A 14 kg battery slides sideways, along x, into a mobile robot. We need something that holds it down and carries the electrics above it. Datum: the robot's centre line in x, the battery's middle in y, and z = 0 on the two cross tubes that it stands over.

- Battery: 420 long in x, y = ±90, top at z = 123. Foam strips on it are 15 mm high when squeezed.
- Its guide rails reach y = ±94 and stand 25 mm high.
- M5 threads in the cross tubes: x = ±136, y = ±108.
- Eight units, 2.3 kg in all, with M4 screws at x = −72, 0 and 72, y = −14 and 98; x = −72 and 88, y = −152 and −40; x = −8 and 40, y = −104 and −32; x = −20 and 52, y = −136. They cover x = −103 to 110 and y = −158 to 104.

It sits inside a closed hull, with 3 g shocks. 50 a year.

The electrics need one flat field, and the battery needs a free way underneath, so this becomes a bridge. One piece of 2 mm DC01 is laser-cut and bent four times, feet first and then legs, and powder-coated. A welded frame would only add work for 2.3 kg of units.

The top is 242 × 282 mm. Its underside lies at z = 138, which squeezes the foam strips to their 15 mm. Both side walls have a window 190 mm wide and 126 mm high. It clears the guide rails by 1 mm on each side and the battery's top by 3 mm. What is left of the walls forms four legs, 65 mm wide at one end and 27 mm at the other, because the units reach further out on one side. The feet turn outward, so their 5.5 mm screw holes stay in reach from above. Sixteen 5.4 mm holes take M4 clinch nuts, and each unit can be changed from above.

CAD program (CadQuery, mm):

```python
"""Battery cover. A bridge on four legs, between which the battery slides; it carries the drivers.
Drawn where it stands in the robot: the brief's datum lies at x = 0, y = 14, z = 140."""

import math

import cadquery as cq

CLEAR = {2.5: 2.9, 3: 3.4, 4: 4.5, 5: 5.5, 6: 6.6, 8: 9}
CLINCH = {4: (5.4, 7.9), 5: (6.4, 8.7)}  # self-clinching nuts: hole and body
SHEET, SHEET_R = 2, 2
FLOOR_Z = 115
SILL = 25
BATTERY, BATTERY_Y = (420, 180, 120), 14  # 48 V 30 Ah; it lies across the bay and slides out to the left
BATTERY_PLAY = 1
RUNNER_T = 3
CROSS_OUT = 95
CROSS_NUT = 13
DOORWAY = (BATTERY[1] + 6, BATTERY[2] + 6)
SILL_TOP = FLOOR_Z + SILL
BATTERY_Z = SILL_TOP + RUNNER_T
PAD_T = 15
TRAY_HALF, TRAY_FOOT, TRAY_SPAN, TRAY_Y = 119, 136, (-146, 136), -12  # the battery's cover: walls, screws, ends, and the middle of its units
TRAY_Z = BATTERY_Z + BATTERY[2] + PAD_T + SHEET
BOXES = {"Wheel driver": (100, 62, 34), "Vehicle controller": (100, 62, 30), "Converter": (100, 62, 32), "Contactor": (60, 44, 50), "Safety relay": (60, 44, 46), "Fuse block": (100, 44, 30),
         "Brake chopper": (220, 80, 40), "Arm controller": (200, 120, 55), "Computer": (180, 110, 58), "Network switch": (100, 62, 28)}
BOX_EAR = 12
ON_TRAY = [("Wheel driver", -72, 68, 90), ("Wheel driver", 72, 68, 90), ("Vehicle controller", 0, 68, 90), ("Converter", -72, -70, 90),
           ("Contactor", -8, -42, 90), ("Contactor", 40, -42, 90), ("Safety relay", 16, -110, 180), ("Fuse block", 88, -70, 90)]


def box_screws(name, x, y, angle):
    """Where the two screws of a boxed unit stand."""
    reach, turn = (BOXES[name][0] + BOX_EAR) / 2, math.radians(angle)
    return [(x + s * reach * math.cos(turn), y + s * reach * math.sin(turn)) for s in (-1, 1)]


RUNNER_OUT = BATTERY[1] / 2 + BATTERY_PLAY + RUNNER_T
TRAY_SCREWS = [(sx * TRAY_FOOT, BATTERY_Y + sy * (CROSS_OUT + CROSS_NUT)) for sy in (-1, 1) for sx in (-1, 1)]

side, foot, (front, rear) = TRAY_HALF, TRAY_FOOT + 10, TRAY_SPAN
way = RUNNER_OUT + 1

# The bent sheet, with its inner and outer bend radii
inside = [(-foot, SILL_TOP), (-side, SILL_TOP), (-side, TRAY_Z - SHEET),
          (side, TRAY_Z - SHEET), (side, SILL_TOP), (foot, SILL_TOP)]
outside = [(foot, SILL_TOP + SHEET), (side + SHEET, SILL_TOP + SHEET), (side + SHEET, TRAY_Z),
           (-side - SHEET, TRAY_Z), (-side - SHEET, SILL_TOP + SHEET), (-foot, SILL_TOP + SHEET)]
part = (
    cq.Workplane("XZ", origin=(0, rear, 0))
    .polyline(inside + outside).close()
    .extrude(rear - front)
)
part = (
    part.edges("|Y").edges(">>Z[-2] or <<Z[-2]")
    .filter(lambda e: abs(e.Center().x) < foot - 1)
    .fillet(SHEET_R)
)
part = (
    part.edges("|Y").edges(">Z or <Z")
    .filter(lambda e: abs(e.Center().x) < foot - 1)
    .fillet(SHEET_R + SHEET)
)

# The battery's way through both walls
doorway = (
    cq.Workplane("XY", origin=(0, BATTERY_Y, SILL_TOP))
    .box(2 * foot, 2 * way, DOORWAY[1], centered=(True, True, False))
    .edges("|X and >Z").fillet(3)
)
part = part.cut(doorway)

# Screws in the feet, and clinch nuts for the units on top
part = (
    part.copyWorkplane(cq.Workplane("XY", origin=(0, 0, SILL_TOP + SHEET)))
    .pushPoints(TRAY_SCREWS)
    .hole(CLEAR[5], SHEET)
)
part = (
    part.copyWorkplane(cq.Workplane("XY", origin=(0, TRAY_Y, TRAY_Z)))
    .pushPoints([at for unit in ON_TRAY for at in box_screws(*unit)])
    .hole(CLINCH[4][0], SHEET)
)

result = part
```
